- Closes the open end of a prosthetic thumb's motor housing and backs the soft skin at the thumb's end.
- Housing: a 10 mm bore, open at the end. The motor's rear face lies 2.5 mm inside.
- Two thin leads leave that face 1.2 mm off the axis, turn round, and run back along a 2 mm groove at the top of the bore.
- The soft skin's cavity goes on past the housing for 6 mm, 11.3 mm across with a round end; it needs support there.
- The thumb presses with up to 18 N.
- 200 a year.

This piece has to be hollow where the leads turn and solid where the skin presses. Sintered PA12 makes both at once, and it doesn't chafe the leads as a metal edge could. At 200 a year a mould isn't worth its cost.

The plug goes 2 mm into the bore, 0.5 mm short of the motor, and is 9.9 mm across with a small lead-in. Its wall is 0.85 mm, which leaves an 8.2 mm space for the leads. A notch 2.6 mm wide lets them out into the housing's groove.

Outside the bore, a rim of 11.1 mm rests on the housing's end, so that pressure on the tip doesn't reach the motor. From there a dome fills the skin's cavity for 6 mm. Only its first 1.5 mm is hollow; the rest is solid under the pinch.

The 0.5 mm is there for the rim's sake. Sintering scatters by about 0.2 mm, and a plug of 2.4 mm would end only 0.1 mm short of the motor, so a long one would stand on the motor, lift the rim off its seat and pass the pressure on. The plug's play in the bore is only 0.1 mm, less than the scatter, so a plug that comes out too thick is eased with abrasive paper until it slides in.

The model, in OpenSCAD:

```openscad
// Thumb core: z = 0 is the housing's end, +z runs to the thumb's tip, and +x is the top of the bore.

$fn = 96;
eps = 0.01;

MOTOR_D = 10;
// the plug ends 0.5 mm short of the motor, so that the rim seats first
CAP_PLUG = 2;
CAP_DOME = 2.4;
CAP_WALL = 0.9;
THUMB_CORE = 6;
THUMB_CORE_R = 5.55;

length = THUMB_CORE;
rim = THUMB_CORE_R;
edge = 5.4;

r = MOTOR_D / 2 - 0.05;
room = MOTOR_D / 2 - CAP_WALL;
slot = 2.6;

// Quarter arc from +x to +y about centre c.
function arc(c, radius, steps = $fn / 4) =
    [for (i = [0 : steps]) c + radius * [cos(90 * i / steps), sin(90 * i / steps)]];

module body() {
    rotate_extrude()
        polygon(concat(
            [
                [room, -CAP_PLUG],
                [r - 0.2, -CAP_PLUG],
                [r, 0.4 - CAP_PLUG],
                [r, 0],
                [rim, 0]
            ],
            arc([rim - edge, length - edge], edge),
            [
                [0, length],
                [0, CAP_DOME - CAP_WALL],
                [room, CAP_DOME - CAP_WALL]
            ]
        ));
}

difference() {
    body();

    // slot through the plug's wall, up to the rim
    mirror([0, 0, 1])
        translate([0, -slot / 2, 0])
            cube([8, slot, CAP_PLUG + eps]);

    // pocket above the slot, inside the rim
    translate([0, -slot / 2, -eps])
        cube([r - 0.1, slot, 0.7 + eps]);
}
```
